The operating handle of a switch box needs a stop at each end of its 64° swing and a place to be padlocked off. Datum: the handle's pivot axis at the outer face of the box's end wall, with right as seen from inside the box.

The handle's tail is 5 mm thick, 7.5 to 12.5 mm from the wall, and reaches 50 to 58 mm to the right of the pivot. Its edge must stop 40 mm below the pivot at OFF and 40 mm above it at ON. At OFF an ear on the tail lies level, with a 10 mm padlock hole 42 mm to the right and 33.5 mm out from the wall.

A 200 N pull at the handle's eye, 200 mm from the pivot, presses the upper stop with 806 N, or the lower with 693 N, 17.5 mm out. The box is used indoors; 1,200 are built a year.

Both stops and the padlock point belong to one channel-shaped bracket in 3 mm S355, laser cut, bent and spot welded to the wall. One piece fixes the 80 mm between the stop faces at the brake, so welding cannot change it.

The web lies flat on the wall and gives the welds an area 44 mm wide. The upper flange extends 18 mm from the wall, enough to catch the whole thickness of the tail.

The lower flange extends 44.5 mm. It stops the tail near the wall and carries a 10 mm hole under the one in the handle's ear, so a single shackle locks the two together. Beyond the hole 6 mm of steel remain.

The lower flange bends most: 693 N acts 16 mm from the web's middle, giving 693 × 16 / (44 × 3² / 6) = 168 MPa, well under the 355 MPa yield.

The model, in OpenSCAD:

```openscad
// Handle stop. The origin lies on the wall's outer face, level with the pivot's axis and 42 to its right.
// x points right as seen from inside the box, y out from the wall, z up.

$fn = 96;

WALL_T = 2.5;
PLATE = 3;
LENGTH = 478;
END = LENGTH / 2;
LINE_FACE = END + WALL_T;
HANDLE_Y = END + 10;
STOP_GAP = 40;
PADLOCK = [42, 26];

out = HANDLE_Y + PADLOCK[1] - LINE_FACE;
eps = 0.01;

function arc(centre, r, from, to, steps = $fn / 4) =
    [for (i = [0 : steps])
        let (a = from + (to - from) * i / steps)
        centre + r * [cos(a), sin(a)]];

// A strip bent into a channel open to +x, gap wide inside; inside radius r.
module bent(top, bottom, gap, t, r) {
    upper = [t + r, gap / 2 - r];
    lower = [t + r, -gap / 2 + r];
    polygon(concat(
        [[top, gap / 2 + t]],
        arc(upper, r + t, 90, 180),
        arc(lower, r + t, 180, 270),
        [[bottom, -gap / 2 - t], [bottom, -gap / 2]],
        arc(lower, r, 270, 180),
        arc(upper, r, 180, 90),
        [[top, gap / 2]]
    ));
}

difference() {
    translate([-16, 0, 0])
        rotate([90, 0, 90])
            linear_extrude(28 + 16)
                bent(18, out + 11, 2 * STOP_GAP, PLATE, PLATE);
    translate([0, out, -STOP_GAP - PLATE - eps])
        cylinder(r = 5, h = PLATE + 2 * eps);
}
```
